Gear grease must be kept off the motor in a robot joint, and a thin wall between the two does it. Heights are from a shoulder in the housing, where the bore widens from 50.1 to 52.8 mm. A steel ring gear comes down on the wall's edge at 0.8 and shuts it in. Through the middle passes a carrier boss, 34 mm across and turning at up to 1,270 rpm, from -1.7 up to 1.1, where the carrier spreads to 43 mm. On the motor's side the copper coils start at 38.2 mm across and reach up to -0.6; the 36 mm rotor ends at -2.0. The wall carries no load but the clamp. We build 1,000 joints a year.

A rubbing lip on a 34 mm boss would cost drag at every turn, so the wall seals by a narrow gap. It needs length for that, and a plain disc 0.8 mm thick has little.

I turn a neck down at the inner edge, 34.3 mm inside and 2.4 mm long in all. The gap round the boss is then 0.15 mm wide and, between the chamfers on neck and boss, 2.1 mm long, fourteen times its width, which slows grease without contact. It won't hold back free oil.

The neck's wall is 0.8 mm, so it is 35.9 mm outside and passes inside the coils with 1.15 mm to spare. It ends at -1.6, 0.4 mm above the rotor.

The disc is 52.78 mm across, a sliding fit in the housing that centres the neck. Ring gear and shoulder hold it, so it has no screws. It is turned from 6061-T6 tube, which wastes less than bar.

The part in OpenSCAD (millimetres):

```openscad
// Partition. Heights (_Z) count from the joint's rear face, so the housing's shoulder, the brief's zero, is at 21.4.

$fn = 192;

FIT = 0.01;  // a pilot's clearance, off the shaft's radius
GEAR_SEAT_R = 26.4;
CARRIER_BOSS_R = 17;
// the partition's neck makes a gap seal round the carrier's boss
PARTITION_Z = 21.4;
PARTITION_T = 0.8;
GREASE_GAP = 0.15;
NECK_Z = 19.8;

FIXED_Z = PARTITION_Z + PARTITION_T;
NECK_R = CARRIER_BOSS_R + GREASE_GAP;
PARTITION_R = GEAR_SEAT_R - FIT;
RIM_CHAMFER = 0.3;
NECK_CHAMFER = 0.2;

module partition() {
    rotate_extrude()
        polygon([
            [PARTITION_R, FIXED_Z],
            [PARTITION_R, PARTITION_Z + RIM_CHAMFER],
            [PARTITION_R - RIM_CHAMFER, PARTITION_Z],
            [NECK_R + PARTITION_T, PARTITION_Z],
            [NECK_R + PARTITION_T, NECK_Z + NECK_CHAMFER],
            [NECK_R + PARTITION_T - NECK_CHAMFER, NECK_Z],
            [NECK_R, NECK_Z],
            [NECK_R, FIXED_Z - NECK_CHAMFER],
            [NECK_R + NECK_CHAMFER, FIXED_Z]
        ]);
}

partition();
```
